This part joins a racing engine's crankshaft to its clutch, and the starter turns it. Heights are forward from the crankshaft flange face.

- Flange: 80 mm across, entering 4 mm; eight M12 bolts on a 62 mm circle, the first at 0°, heads 17 mm across and 12 high.
- Bearing 32 x 9 mm, from 1 to 10 mm.
- Clutch pads press at 30 mm, radius 70 to 100, with up to 8.4 kN.
- The disc's middle reaches back to 25.8 mm inside radius 55, 27.5 inside 61 and 29.3 inside 65, and sinks 0.8 with wear.
- Clutch cover: six feet at 28 mm, radius 103 to 118; M8 bolts on radius 111 from 10°, reaching back to 20 mm. Three 5 mm dowels, 9.5 mm sideways from the bolts at 10°, 130° (both counterclockwise) and 250° (clockwise).
- Starter: 112 teeth, module 2.5, 20°, within 18 to 30 mm; 200 N m.
- 8,500 rpm, surviving 1.5 times that; under 5 kg.
- 3,000 a year.

Overspeed settles the material. At 1.5 times 8,500 rpm the rim runs at 190 m/s, and a plain disc with a small bore sees about 234 MPa. I choose a 42CrMo4 forging, quenched and tempered, with the teeth cut into the rim, so there is no shrunk ring to loosen.

The bolt heads and the disc want the same space, so the centre is dished. The bolt seat lies 10 mm in front of the flange and the friction face at 30. Head tops reach 22 mm, which leaves 3 mm under a worn disc. A sloping web joins the two levels.

The friction ring is 10 mm thick and the rim 8. That gives the M8 bolts one diameter of thread, and the teeth about 160 MPa at the root under starter load. The mass comes to 4.2 kg.

The bearing sits against a lip with a 28 mm bore. Register, bearing seat and friction face are ground after turning, and the dowel holes are a press fit.

The part in CadQuery (millimetres):

```python
"""Flywheel. z = 0 is its rear face; the crankshaft's flange face, from which the brief's heights count, lies at z = 4."""

import cadquery as cq
from math import atan, cos, degrees, pi, radians, sin, tan

TEETH, MODULE, PRESSURE_ANGLE, BACKLASH, TOOTH_ROOT, TOOTH_CHAMFER = 112, 2.5, 20, 0.25, 0.6, 0.8
FLYWHEEL_R = MODULE * (TEETH + 2) / 2
RIM_Z0, RIM_Z1 = 24, 32
FRICTION_Z, FRICTION_R0, FRICTION_R1 = 34, 68, 101  # raised friction ring
WEB_Z, WEB_R, BOSS_R, BOSS_H, BLEND_R = 14, 44, 46, 6, 6  # dished centre: bolt heads up to 12 high clear the worn disc
CRANK_D, CRANK_DEPTH = 80, 4  # H7 register for the crankshaft flange
CRANK_BOLTS, CRANK_PCD, CRANK_HOLE = 8, 62, 12.5  # for the engine's M12 x 1 bolts, with 17 mm twelve-point or socket heads
BEARING_D = 32
BEARING_W = 9
BEARING_LIP_D = 28
BEARING_GRIP, EDGE = 0.02, 0.5  # the bearing's seat is N6
DOWEL_D = 5
DOWEL_GRIP = 0.02
DOWEL_OFFSETS = 9.5, 9.5, -9.5  # beside every second bolt; the odd one lets the cover on one way only
BOLTS = 6
BOLT_R = 111
BOLT_ANGLE = 10
BOLT_D = 8


def polar(r, angle):
    return r * cos(radians(angle)), r * sin(radians(angle))


def dowel_places():
    places = []
    for k, offset in enumerate(DOWEL_OFFSETS):
        angle = BOLT_ANGLE + 360 * k / len(DOWEL_OFFSETS)
        (x, y), (dx, dy) = polar(BOLT_R, angle), polar(offset, angle + 90)
        places.append((x + dx, y + dy))
    return places


def rounded(*corners):
    """A face from (x, y) or (x, y, corner radius)."""
    points = [c[:2] for c in corners]
    sketch = cq.Sketch().polygon(points + points[:1])
    for x, y, radius in (c for c in corners if len(c) == 3):
        sketch = sketch.reset().vertices(cq.selectors.NearestToPointSelector((x, y, 0))).fillet(radius)
    return sketch.reset()


def flywheel_section():
    lip_z, seat, register = WEB_Z - BEARING_W, (BEARING_D - BEARING_GRIP) / 2, CRANK_D / 2
    return rounded(
        (BEARING_LIP_D / 2, CRANK_DEPTH), (register, CRANK_DEPTH, EDGE), (register, EDGE), (register + EDGE, 0),
        (BOSS_R, 0), (BOSS_R, BOSS_H, 2), (FRICTION_R0, RIM_Z0, BLEND_R), (FLYWHEEL_R - TOOTH_CHAMFER, RIM_Z0),
        (FLYWHEEL_R, RIM_Z0 + TOOTH_CHAMFER), (FLYWHEEL_R, RIM_Z1 - TOOTH_CHAMFER), (FLYWHEEL_R - TOOTH_CHAMFER, RIM_Z1),
        (FRICTION_R1, RIM_Z1, EDGE), (FRICTION_R1, FRICTION_Z - EDGE), (FRICTION_R1 - EDGE, FRICTION_Z), (FRICTION_R0, FRICTION_Z),
        (WEB_R, WEB_Z, BLEND_R), (seat + EDGE, WEB_Z), (seat, WEB_Z - EDGE), (seat, lip_z), (BEARING_LIP_D / 2, lip_z))


def tooth_gap():
    """One involute gap of the starter ring, centred on +x."""
    pitch_r, alpha = MODULE * TEETH / 2, radians(PRESSURE_ANGLE)
    flank = []
    for r in (pitch_r - 1.25 * MODULE, pitch_r, pitch_r + 1.1 * MODULE):
        roll = ((r / (pitch_r * cos(alpha))) ** 2 - 1) ** 0.5
        flank.append(polar(r, degrees((pi * MODULE / 2 + BACKLASH) / (2 * pitch_r) + roll - atan(roll) - tan(alpha) + alpha)))
    other = [(x, -y) for x, y in flank]
    outline = (
        cq.Workplane("XY")
        .moveTo(*other[0])
        .threePointArc(other[1], other[2])
        .lineTo(*flank[2])
        .threePointArc(flank[1], flank[0])
        .close()
        .val()
    )
    return cq.Sketch().face(outline).vertices("<X").fillet(TOOTH_ROOT).reset()


gap = cq.Workplane("XY").placeSketch(tooth_gap()).extrude(RIM_Z1 - RIM_Z0).val()
gaps = (
    cq.Workplane("XY", origin=(0, 0, RIM_Z0))
    .polarArray(0, 180 / TEETH, 360, TEETH)
    .eachpoint(lambda place: gap.moved(place))
)

flywheel = (
    cq.Workplane("XZ")
    .placeSketch(flywheel_section())
    .revolve(360, (0, 0, 0), (0, 1, 0))
    .cut(gaps)
)

flywheel = (
    flywheel.copyWorkplane(cq.Workplane("XY", origin=(0, 0, FRICTION_Z)))
    .polarArray(CRANK_PCD / 2, 0, 360, CRANK_BOLTS)
    .hole(CRANK_HOLE)
    .polarArray(BOLT_R, BOLT_ANGLE, 360, BOLTS)
    .hole(BOLT_D)  # tapped M8
    .pushPoints(dowel_places())
    .hole(DOWEL_D - DOWEL_GRIP)
)

result = flywheel
```
